- Fixed foot of a floor-mounted welding robot; 400 a year. Datum: the upright turning axis at bed level, +x forward.
- Bed: four M16 on a 300 square.
- Reducer carrier, Ø132, stands at z = 198 and sinks in by 4. Its six M14 threads are at x ±42, y 0 and ±29, reached from below; a Ø10 pin with a collar, Ø13 × 2, is at (−12, 48).
- The turning disc above, Ø342, starts at z = 240.
- Two Ø18 cables roll round the axis at R122, between z = 24 and 198.
- M5 threads in the floor under the cables: two for their clips, at R140, 137° and −149°; four for the posts of a shelf under their upper run, at R97 and R146, 124° and −136°; one for the earth screw, at (−122, 0), where the iron stays bare of paint.
- The reducer's spent grease leaves on the axis, through an M8 fitting screwed in from below. Its Ø6 hose goes out through the column's rear at z = 110, to the panel.
- Upright connector panel, 214 × 158, at x = −215, centred at z = 112; six M5 at y ±97, z 44, 112 and 180.
- End-stop block on a level face at z = 207, x −222 to −173: two M12 at y ±35 and a key 16 wide, 45 long.
- Loads: 1,300 N m overturning, 1,029 N m twisting, up to 29 kN sideways on the stop.
- Fume, dust and spatter.

The base needs a stiff column in the middle with an open ring round it for the cables. That is a cored shape, so it is sand cast in grey iron and milled.

The pedestal tapers from Ø160 to about Ø152 and is hollow, so the M14 screws go in from below; 24 mm of iron lies under their heads. Its wall is about 11 mm. At 1,300 N m the bending stress near the top is 1.3 × 10⁶ / 160,000 ≈ 8 MPa.

The drum round it has walls of about 8.5 mm and ends at z = 238, 2 mm under the disc. A box at the rear, 240 wide, surrounds the panel, which sits back from its edge. The window behind the panel is 176 × 128.

The foot is 348 square. Its underside is relieved by 8 mm between four corner pads, so only the pads are milled. A keyseat 5 deep takes the stop's blow, so the two M12 don't work in shear.

The model, in CadQuery:

```python
"""Base. J1 is the upright turning axis, and the turret is the part that turns on it, with the disc as its foot."""

import math
import cadquery as cq

J1_SWING = 170
DRAFT, LEAST_DRAFT = 1.5, 1.05
STOCK = 3  # on machined faces of castings
LEAD_IN = 0.5
PITCH = {5: 0.8, 12: 1.75}
POINT = 1 / math.tan(math.radians(59))  # a drill's point over its radius


def polar(angle, along):
    """A place along the ray at that angle."""
    return (along * math.cos(math.radians(angle)), along * math.sin(math.radians(angle)))


def both(size):
    return (-size, size)


def outline(on, corners):
    """A polygon through corners (u, v) or (u, v, radius)."""
    points = [cq.Vector(*c[:2]) for c in corners]
    for k, corner in enumerate(corners):
        here, radius = points[k], corner[2] if len(corner) > 2 else 0
        back, ahead = (points[k - 1] - here).normalized(), (points[(k + 1) % len(points)] - here).normalized()
        half = back.getAngle(ahead) / 2
        leg = radius / math.tan(half)
        start, end = here + back * leg, here + ahead * leg
        on = on.lineTo(start.x, start.y) if k else on.moveTo(start.x, start.y)
        if radius:
            middle = here + (back + ahead).normalized() * (radius / math.sin(half) - radius)
            on = on.threePointArc((middle.x, middle.y), (end.x, end.y))
    return on.close()


def turn(corners):
    """Revolves a section of (radius, z) corners about z."""
    return outline(cq.Workplane("XZ"), corners).revolve(360, (0, 0, 0), (0, 1, 0))


def level(z, x=0, y=0):
    return cq.Workplane("XY", origin=(x, y, z))


def facing_down(z):
    return cq.Workplane(cq.Plane((0, 0, z), (1, 0, 0), (0, 0, -1)))


def tapped(on, m, depth):
    """Blind tapped holes at the points of a workplane, with the drill's run-out and point."""
    drill = round(m - PITCH[m] + 0.01, 1)
    drilled = depth + 3 * PITCH[m]
    tool = turn([
        (0, 0),
        (m / 2, 0),
        (m / 2, -depth),
        (drill / 2, -depth),
        (drill / 2, -drilled),
        (0, -drilled - drill / 2 * POINT),
    ]).val()
    return on.eachpoint(lambda place: tool.moved(place), True)


# J1's reducer
CARRIER_D, CARRIER_ROW, CARRIER_STEP = 132, 42, 29
CARRIER_DOWEL, DOWEL_PLACE = 10, (-12, 48)
RV_PILOT = 4  # the carrier sinks this far into its link
COLLAR_T = 2
COLLAR_SEAT_D = 15
COLLAR_PLAY = 0.2

FOOT, FOOT_T, FOOT_PAD, FOOT_RELIEF = 348, 20, 112, 8
DRUM_D, DRUM_TOP, DRUM_WALL, DRUM_BLEND = 342, 238, 9, 5
BOX_BACK, BOX_STEP, BOX_NECK, BOX_TOP = -253, -182, -162, 206
BOX_WIDE, BOX_NARROW, BOX_WALL = 120, 106, 10  # half widths
PANEL_X = -215  # the panel sits back in the box
J1_FACE = 198  # top of the pedestal
PEDESTAL_D, PEDESTAL_ROOM, PEDESTAL_TOP_T = 160, 132, 24
DRUM_FLOOR = FOOT_T + 2
LOOP_RADIUS = 122
CLIP_EAR = 18
LOOP_SKEW, BIGHT_ANGLE, LOOP_RESERVE = -6, 43, 15  # the two bights lie to either side of the skew, and stop the reserve short of their clips
CLIP_ANGLE = BIGHT_ANGLE + J1_SWING / 2 + LOOP_RESERVE
CLIP_PLACES = [polar(LOOP_SKEW + angle, LOOP_RADIUS + CLIP_EAR) for angle in both(CLIP_ANGLE)]
SHELF_ANGLE, SHELF_HALF = 180 + LOOP_SKEW, 180 - BIGHT_ANGLE - J1_SWING / 2  # the shelf fills the sector that no bight enters
SHELF_PLACES = [polar(SHELF_ANGLE + angle, radius) for radius in (97, 146) for angle in both(SHELF_HALF - 2)]
HOSE_D, HOSE_Z = 6, 110  # J1's spent grease runs to the panel
STOP_X = (-222, -173)
STOP_MIDDLE = sum(STOP_X) / 2
STOP_LEVEL = BOX_TOP + 1
STOP_BOSS = 53
STOP_KEY = (16, 10, 45)  # takes the blow off the block's screws

# foot
half, pad = FOOT / 2, FOOT / 2 - FOOT_PAD
waist = [(half, -pad, 10), (half - 3, -pad + 14, 10), (half - 3, pad - 14, 10), (half, pad, 10), (half, half, 18)]
foot = waist + [(-v, u, r) for u, v, r in waist] + [(-u, -v, r) for u, v, r in waist] + [(v, -u, r) for u, v, r in waist]
skin = outline(facing_down(FOOT_T), foot).extrude(FOOT_T - FOOT_RELIEF, taper=DRAFT)
pads = (
    cq.Sketch()
    .rarray(FOOT - FOOT_PAD, FOOT - FOOT_PAD, 2, 2)
    .rect(FOOT_PAD - 1, FOOT_PAD - 1)
    .reset()
    .vertices()
    .fillet(18)
)
skin = skin.union(facing_down(FOOT_RELIEF).placeSketch(pads).extrude(FOOT_RELIEF, taper=DRAFT))

# the drum tapers for draft
top = DRUM_TOP + STOCK
skin = skin.union(turn([(0, FOOT_T), (DRUM_D / 2 - 0.5, FOOT_T), (DRUM_D / 2 - 4.5, top), (0, top)]))

# the drum's blend runs out at the foot's edge
r, high = DRUM_D / 2, 2 * DRUM_BLEND
blend = turn([
    (0, FOOT_T),
    (r + DRUM_BLEND, FOOT_T),
    (r - 0.5, FOOT_T + 0.5, DRUM_BLEND),
    (r - 1.5, FOOT_T + high),
    (0, FOOT_T + high),
]).intersect(outline(level(FOOT_T), foot).extrude(high, taper=DRAFT))
skin = skin.union(blend)

# connector box
box = [(BOX_BACK, -BOX_WIDE, 5), (BOX_STEP, -BOX_WIDE, 12), (BOX_NECK, -BOX_NARROW, 12), (-110, -BOX_NARROW, 0)]
hood = (
    outline(level(FOOT_T), box + [(u, -v, r) for u, v, r in box[::-1]])
    .extrude(BOX_TOP - FOOT_T, taper=LEAST_DRAFT)
    .faces(">Z")
    .edges()
    .fillet(4)
)
stop_seat = cq.Sketch().rect(STOP_X[1] - STOP_X[0] + 3, 2 * STOP_BOSS).vertices().fillet(6)
skin = skin.union(hood).union(
    level(BOX_TOP, STOP_MIDDLE - 1.5).placeSketch(stop_seat).extrude(STOP_LEVEL - BOX_TOP, taper=5)
)

# the room for the cable loop with the connector box, and the hollow under the pedestal
inside, seat = DRUM_D / 2 - DRUM_WALL, J1_FACE + RV_PILOT + STOCK
loop = turn([
    (0, seat),
    (PEDESTAL_D / 2 - 4, seat),
    (PEDESTAL_D / 2, DRUM_FLOOR, 10),
    (inside, DRUM_FLOOR, 10),
    (inside - 4, top),
    (inside - 6, top + 30),
    (0, top + 30),
])
window = (
    cq.Workplane("YZ", origin=(-110, 0, 112))
    .rect(176, 128)
    .extrude(PANEL_X - 1 + 110)
    .edges("|X")
    .fillet(15)
)
box_room = (
    cq.Workplane("YZ", origin=(PANEL_X, 0, (FOOT_T + BOX_TOP) / 2))
    .rect(2 * (BOX_WIDE - BOX_WALL), BOX_TOP - FOOT_T - 2 * BOX_WALL)
    .extrude(BOX_BACK - 1 - PANEL_X)
    .edges("|X")
    .fillet(6)
)
ceiling = J1_FACE - PEDESTAL_TOP_T - 2
hollow = turn([
    (0, ceiling),
    (PEDESTAL_ROOM / 2 - 1, ceiling, 3),
    (PEDESTAL_ROOM / 2 + 3, FOOT_RELIEF),
    (PEDESTAL_ROOM / 2, -40),
    (0, -40),
])
base = skin.cut(loop.union(window).union(box_room)).cut(hollow)

# milled faces
locating_edge = level(FOOT_T + 1, FOOT / 2 + 6.5, 118).rect(15, 104).extrude(-FOOT_T - 6).edges("|Z").fillet(7.4)
pedestal_top = J1_FACE + RV_PILOT
base = (
    base.cut(locating_edge)
    .cut(level(DRUM_TOP).circle(DRUM_D / 2).extrude(STOCK + 1))
    .cut(level(pedestal_top).circle(PEDESTAL_D / 2 + 10).extrude(STOCK + 1))
    .cut(level(STOP_LEVEL - STOP_KEY[1] / 2, STOP_MIDDLE).slot2D(STOP_KEY[2], STOP_KEY[0]).extrude(STOP_KEY[1] / 2))
)

# the carrier's pilot, screws and dowel
pilot = turn([
    (0, J1_FACE),
    (CARRIER_D / 2, J1_FACE),
    (CARRIER_D / 2, pedestal_top - LEAD_IN),
    (CARRIER_D / 2 + LEAD_IN, pedestal_top),
    (0, pedestal_top),
])
screw_seat = J1_FACE - PEDESTAL_TOP_T
sunk = COLLAR_T + COLLAR_PLAY
base = (
    base.cut(pilot)
    .cut(level(screw_seat).rarray(2 * CARRIER_ROW, CARRIER_STEP, 2, 3).circle(15 / 2).extrude(PEDESTAL_TOP_T))
    .cut(level(screw_seat).rarray(2 * CARRIER_ROW, CARRIER_STEP, 2, 3).circle(23 / 2).extrude(-4))
    .cut(level(J1_FACE, *DOWEL_PLACE).circle(CARRIER_DOWEL / 2).extrude(-PEDESTAL_TOP_T - 2))
    .cut(level(J1_FACE, *DOWEL_PLACE).circle(COLLAR_SEAT_D / 2).extrude(-sunk))
    .cut(level(ceiling).circle(8 / 2).extrude(PEDESTAL_TOP_T + 2))  # grease outlet
)

# a zero mark: at an axis's zero, the marks of its two links stand in line
mark = (
    cq.Workplane("YZ", origin=(0, DRUM_D / 2 - 4, DRUM_TOP - 6))
    .polyline([(0, 0), (0, 1.5), (-2, 1.5), (-2 - 1.5 * POINT, 0)])
    .close()
    .revolve(360, (0, 0, 0), (1, 0, 0))
)
hose_hole = cq.Workplane("YZ", origin=(-PEDESTAL_D / 2, 0, HOSE_Z)).circle((HOSE_D + 4) / 2).extrude(17)
anchor_holes = level(0).rarray(300, 300, 2, 2).circle(18 / 2).extrude(FOOT_T)
base = base.cut(mark).cut(hose_hole).cut(anchor_holes)

# tapped holes
base = (
    base.cut(tapped(level(STOP_LEVEL).pushPoints([(STOP_MIDDLE, v) for v in both(35)]), 12, 21))
    .cut(tapped(level(DRUM_FLOOR).pushPoints(CLIP_PLACES + SHELF_PLACES), 5, 7.5))
    .cut(tapped(level(DRUM_FLOOR).pushPoints([(-122, 0)]), 5, 7.8))  # earth
    .cut(tapped(cq.Workplane("ZY", origin=(PANEL_X, 0, 112)).rarray(68, 194, 3, 2), 5, 10))  # panel
)

result = base
```
